A fixed wheel axle, 40 mm thick, passes through both side plates of a gantry's end truck. It has a head on one side. On the other it ends 1 mm inside the plate's outer face, in a 40 mm hole, with an M12 thread in its end. We need the piece that goes under that screw, keeps the axle in and draws the side plate inward onto the wheel's spacers. Side force from the wheel can reach 3.4 kN, a tenth of the carriage's weight. The plate is painted and flat around the hole. There is dust, and fitters take the piece off when bearings are changed. 160 a year.

The washer has to bridge a 40 mm hole and press on the plate around it. At 56 mm diameter it bears on a ring 8 mm wide. The screw's hole is 13.5 mm, for M12.

Thickness follows from bending across the hole. With 3.4 kN under the screw head, a 6 mm disc reaches about 150 MPa at the edge of its hole, inside S235's yield. Ordinary tightening goes far past that: an M12 screw of class 8.8 at its usual 80 N m pulls about 40 kN, and the disc yields right through at about 25 kN (2π x 235 x 6²/4 x 21.25 / 11.5). So it dishes for good until it meets the axle's end, 1 mm behind, and goes no further. The axle stays held either way, since the side force is only a seventh of what bends the disc. But a dished disc must not go back after a bearing change: it springs back only about 0.1 mm, two new bearings may together be 0.2 mm narrower, and then it meets the axle's end before it presses on the plate. So the screw must be tightened to 30 N m only, with threadlocker. That pulls about 15 kN, over four times the side force, and the disc stays nearly flat. One that has been dished is replaced.

A flat disc with one hole is laser-cut from plate. It is tumbled to take off the burr, which would otherwise cut into the paint, and zinc plated, because it comes off for service and paint would chip.

CAD program (CadQuery, mm):

```python
"""Axle washer."""

import cadquery as cq

CLEAR = {4: 4.5, 5: 5.5, 6: 6.6, 8: 9, 10: 11, 12: 13.5, 14: 16, 16: 17.5}  # clearance holes by thread
AXLE_WASHER = (56, 6)


result = (
    cq.Workplane("XY")
    .circle(AXLE_WASHER[0] / 2)
    .circle(CLEAR[12] / 2)
    .extrude(AXLE_WASHER[1])
)
```
